A low steel deck anchors a palletizing robot to the floor. This rail closes each end of the deck's frame. Positions are from the rail's middle.

- Front and rear rails: box tube 50 wide, 90 high, 3 mm wall, square to this one; their outer faces lie 330 either side
- A 5 mm deck plate lies on top; 15 mm feet with floor anchors stand under both corners, centred 300 out; plate and feet are 90 apart
- When the arm stops hard, two cabinet sills load one of the two rails 220 either side, one down and one up, with 6 kN each
- Washed floors, so no open tube ends
- 200 a year

The front and rear rails are 50 × 90 × 3 box tube, so I use the same S235 section here: one stock size, and walls that meet at the corners.

The 6 kN pair gives 6 × 440 / 600 = 4.4 kN at each foot. Over the 80 mm between foot and sill that bends the rail with 0.35 kN m. The section's modulus, less its rounded corners, is 18,400 mm³, so the stress is 19 MPa. The wall is ample and need not grow.

A square cut butted between the long rails would leave their ends open to wash water, or need caps. I mitre both ends at 45° instead, 660 mm over the long side and 560 over the short one. Each corner then closes itself and is welded all round. Two saw cuts make the piece; it has no holes and is painted with the finished frame.

The model, in OpenSCAD:

```openscad
// Deck end rail.

$fn = 96;

rail = [50, 90, 3, 5];  // width, height, wall, corner radius
deck_half = 330;
eps = 1;

module rounded_rectangle(w, h, r) {
    offset(r = r)
        square([w - 2 * r, h - 2 * r], center = true);
}

module box_section(tube) {
    w = tube[0];
    h = tube[1];
    wall = tube[2];
    corner = tube[3];
    difference() {
        rounded_rectangle(w, h, corner);
        rounded_rectangle(w - 2 * wall, h - 2 * wall, corner - wall);
    }
}

// A frame tube along X whose outer side is -Y, mitred at both ends.
module mitred(tube, length) {
    w = tube[0];
    half = length / 2;
    intersection() {
        rotate([90, 0, 90])
            linear_extrude(height = length + 2 * eps, center = true)
                box_section(tube);
        linear_extrude(height = 2 * tube[1], center = true)
            polygon([
                [-half - w, -1.5 * w],
                [half + w, -1.5 * w],
                [half - 2 * w, 1.5 * w],
                [2 * w - half, 1.5 * w]
            ]);
    }
}

mitred(rail, 2 * deck_half);
```
